Two battery packs slide into a drone from behind, and something has to stop them sliding out again. That's your part. The crew removes it by hand at every battery change, in gloves.

Measure from the packs' rear faces and from the top of the tray floor that they stand on. The floor is 1.21 mm thick and has a slot 30.4 x 3.44 mm, centred 5 mm behind the packs. Above them is a plate whose top is 97 mm up and whose rear edge is 14 mm ahead of the packs' faces. It has an M3 nut on the centreline, 22 mm ahead of those faces. A foam pad, 46 x 70 x 5 mm, goes between your part and the packs and should be squeezed to 3.5. The packs' handles are 12 mm wide, stand 22 mm out and are centred 32.4 mm either side of the middle.

Handled nose up, the packs push with 100 N. Fifty a year.

A single angle does the job: it stands in the slot at its foot and lies on the plate at its top. I cut it from 5052 sheet and fold it once, round a 4 mm radius.

The upright spans about 98 mm between slot and plate. With 100 N in the middle it sees 50 x 49 = 2,450 N mm. At 48 mm wide and 3.04 mm thick that is 33 MPa. In 1.21 mm sheet it would be about 210 MPa, beyond the metal's yield, so I take the thicker one.

The 48 mm width passes between the handles, which leave 52.8 mm. The tongue is 30 mm wide and reaches 4 mm below the tray's floor. Its shoulders stop 1 mm above that floor, so the flange seats on the plate first. One thumb screw through a 3.4 mm hole holds the flange. With it out, the gate lifts a few millimetres and comes away rearward.

CAD program (build123d, mm):

```python
"""Pack gate. Its tongue stands in the tray's floor, and a thumb screw holds its flange on the plate.

Drawn in the aircraft's axes, with y rearward and z up: the packs' rear faces are at y = 334, and the top of the tray's floor is at z = 236.93.
"""

import math
from collections import namedtuple
from build123d import *

UP = (0, 0, 1)
SIDES = (1, -1)
PITCH = {2.5: 0.45, 3: 0.5, 4: 0.7, 5: 0.8, 6: 1, 8: 0.75}
CLEARANCE = {2.5: 2.9, 3: 3.4, 4: 4.5, 5: 5.5, 6: 6.4}
DRILL_STEP = 25.4 / 64
PLATE_T = 2.28
PLATE_Z = 334
PLATE_UNDER = PLATE_Z - PLATE_T
PACK = (61, 206, 91)
PACK_Y = 128
TRAY_T = 1.21
TRAY_H = 96
PACK_Z = PLATE_UNDER - TRAY_H + TRAY_T
PAD_SQUEEZED = 3.5
GATE_T, GATE_W, GATE_BEND, GATE_TONGUE, GATE_SCREW, GATE_Y = 3.04, 48, 4, (30, 4), (0, 312), PACK_Y + PACK[1] + PAD_SQUEEZED


def outline(corners, plane=Plane.XY):
    """A face through (u, v, radius) corners, each rounded with its own radius."""
    points, edges, ends = [Vector(u, v) for u, v, _ in corners], [], []
    for k, (_, _, radius) in enumerate(corners):
        here = points[k]
        back, on = (points[k - 1] - here).normalized(), (points[(k + 1) % len(points)] - here).normalized()
        half = math.acos(back.dot(on)) / 2
        ends.append((here + back * (radius / math.tan(half)), here + (back + on).normalized() * (radius / math.sin(half) - radius), here + on * (radius / math.tan(half))))
    for k, (start, middle, end) in enumerate(ends):
        if corners[k][2]:
            edges.append(Edge.make_three_point_arc(start, middle, end))
        edges.append(Edge.make_line(end, ends[(k + 1) % len(ends)][0]))
    face = Face(Wire(edges))
    return plane * (face if face.normal_at().Z > 0 else -face)


def facing(at, way):
    """A place whose z points that way."""
    return Plane(origin=tuple(at), z_dir=tuple(way)).location


def block(plane, u, v, w, mode=Mode.ADD):
    """A box between the limits u, v and w in a plane's own axes."""
    with Locations(plane.location * Pos(min(u), min(v), min(w))):
        Box(abs(u[1] - u[0]), abs(v[1] - v[0]), abs(w[1] - w[0]), align=Align.MIN, mode=mode)


Bore = namedtuple("Bore", "at along d depth kind blind", defaults=("drill", False))  # kind: drill, ream or tap


def drilled_depth(hole):
    """How deep the drill's full diameter goes."""
    return hole.depth + ({"tap": 3 * PITCH.get(hole.d, 0), "ream": 1, "drill": 0}[hole.kind] if hole.blind else 0)


def drill_size(hole):
    return {"tap": round(hole.d - PITCH.get(hole.d, 0), 2 if hole.d < 3 else 1), "ream": round(hole.d - 0.2, 1) if hole.d < 13 else math.floor((hole.d - 0.2) / DRILL_STEP) * DRILL_STEP, "drill": hole.d}[hole.kind]


def drill(holes):
    """Cuts holes; a blind one ends in the drill's point."""
    tools = []
    for hole in holes:
        pilot, deep = drill_size(hole) / 2, drilled_depth(hole)
        foot = [(pilot, hole.depth)] * (pilot < hole.d / 2) + [(pilot, deep)] * (deep > hole.depth) + [(0, deep + pilot / math.tan(math.radians(59)))]
        profile = [(0, 0), (hole.d / 2, 0), (hole.d / 2, hole.depth), *(foot if hole.blind else [(0, hole.depth)])]
        tools.append(facing(hole.at, hole.along) * Solid.revolve(outline([(r, z, 0) for r, z in profile], Plane.XZ), 360, Axis.Z))
    add(tools, mode=Mode.SUBTRACT)


def folded(path, thickness, radius):
    """The section of a bent strip: path is the corners of its outer face, and the metal lies to the left."""
    points, outer, inner = [Vector(*p) for p in path], [], []
    for k, here in enumerate(points):
        ways = [(b - a).normalized() for a, b in zip(points[max(k - 1, 0):k + 1], points[max(k - 1, 0) + 1:k + 2])]
        lefts = [Vector(-way.Y, way.X) for way in ways]
        mitre = (lefts[0] + lefts[-1]) * (thickness / (1 + lefts[0].dot(lefts[-1])))
        radii = (0, 0) if len(ways) == 1 else (radius + thickness, radius)[::1 if ways[0].cross(ways[1]).Z > 0 else -1]
        outer.append((here.X, here.Y, radii[0]))
        inner.append((here.X + mitre.X, here.Y + mitre.Y, radii[1]))
    return outer + inner[::-1]


GATE_FOOT = PACK_Z - TRAY_T - GATE_TONGUE[1]
GATE_PATH = [(GATE_Y + GATE_T, GATE_FOOT), (GATE_Y + GATE_T, PLATE_Z + GATE_T), (GATE_SCREW[1] - 8, PLATE_Z + GATE_T)]

with BuildPart() as gate:
    extrude(outline(folded(GATE_PATH, GATE_T, GATE_BEND), Plane.YZ), GATE_W / 2, both=True)
    for side in SIDES:
        block(Plane.XY, (side * GATE_TONGUE[0] / 2, side * GATE_W), (0, 400), (GATE_FOOT, PACK_Z + 1), Mode.SUBTRACT)
    drill([Bore((*GATE_SCREW, PLATE_Z), UP, CLEARANCE[3], GATE_T)])

result = gate.part
```
